- Spaces and ties three level steel plates in the base of a serving robot, in two tiers of four.
- Both tiers need 135 mm clear between plates. The plates are 3, 2 and 4 mm thick from the bottom up, each with 9 mm holes on the same four axes.
- From below, an M8 x 16 button screw comes through the bottom plate. On top, an M8 lock nut 9.2 mm high closes the stack.
- One design must serve both tiers.
- In the lower tier a steel rib stands 12 mm from the post's axis.
- Worst load along the axis: about 450 N of push or 300 N of pull, when a guest leans on the robot's trays.
- Must be tightened with ordinary hand keys; occasional damp.
- 4800 a year.

If every post has a thread at its foot and a stud on its head, the tiers screw into each other through the middle plate, and one part serves both.

The body is 16 mm hexagon bar, 135 mm between its faces. A spanner holds it directly, and its corners reach 9.2 mm from the axis, clear of the rib at 12 mm. The M8 stud is 14 mm long: 12 mm enter the post above, and over the 4 mm top plate 10 mm remain for the 9.2 mm nut. The tapped end has 16 mm of thread, enough for the 13 mm of screw from below.

A 6.4 mm relief at the stud's root lets the shoulder seat flat. It is the weakest section, and the pull adds only 300 N / 32 mm² = 9 MPa to the stress of tightening.

At 4800 a year, bought hexagon bar in free-cutting steel leaves only the ends to turn. The posts are zinc-plated.

CAD program (CadQuery, mm):

```python
"""Post."""

import math

import cadquery as cq

PITCH = {3: 0.5, 4: 0.7, 5: 0.8, 6: 1, 8: 1.25}
POST_L, POST_HEX, POST_STUD, POST_TAP = 135, 16, 14, 16


def turned(outline):
    """A piece of revolution about Z, from (diameter, z) corners."""
    return (
        cq.Workplane("XZ")
        .polyline([(d / 2, z) for d, z in outline])
        .close()
        .revolve(360, (0, 0, 0), (0, 1, 0))
    )


def tap_drill(size):
    return round(size - PITCH[size] + 0.001, 1)


def tap_depth(size, thread):
    """How deep the drill's full diameter goes under a blind thread."""
    return thread + 3 * PITCH[size]


def blind_thread(size, thread):
    """A tapped hole with the drill's point, up from the origin."""
    core, deep = tap_drill(size), tap_depth(size, thread)
    return turned([(0, 0), (size, 0), (size, thread), (core, thread), (core, deep), (0, deep + 0.3 * core)])


STUD_RELIEF = (6.4, 2)

neck, relief = STUD_RELIEF
top = POST_L + POST_STUD
stud = turned([(0, POST_L), (neck, POST_L), (neck, POST_L + relief), (8, POST_L + relief), (8, top - 1), (6, top), (0, top)])

result = (
    cq.Workplane("XY")
    .polygon(6, POST_HEX / math.cos(math.pi / 6))
    .extrude(POST_L)
    .union(stud)
    .cut(blind_thread(8, POST_TAP))
)
```
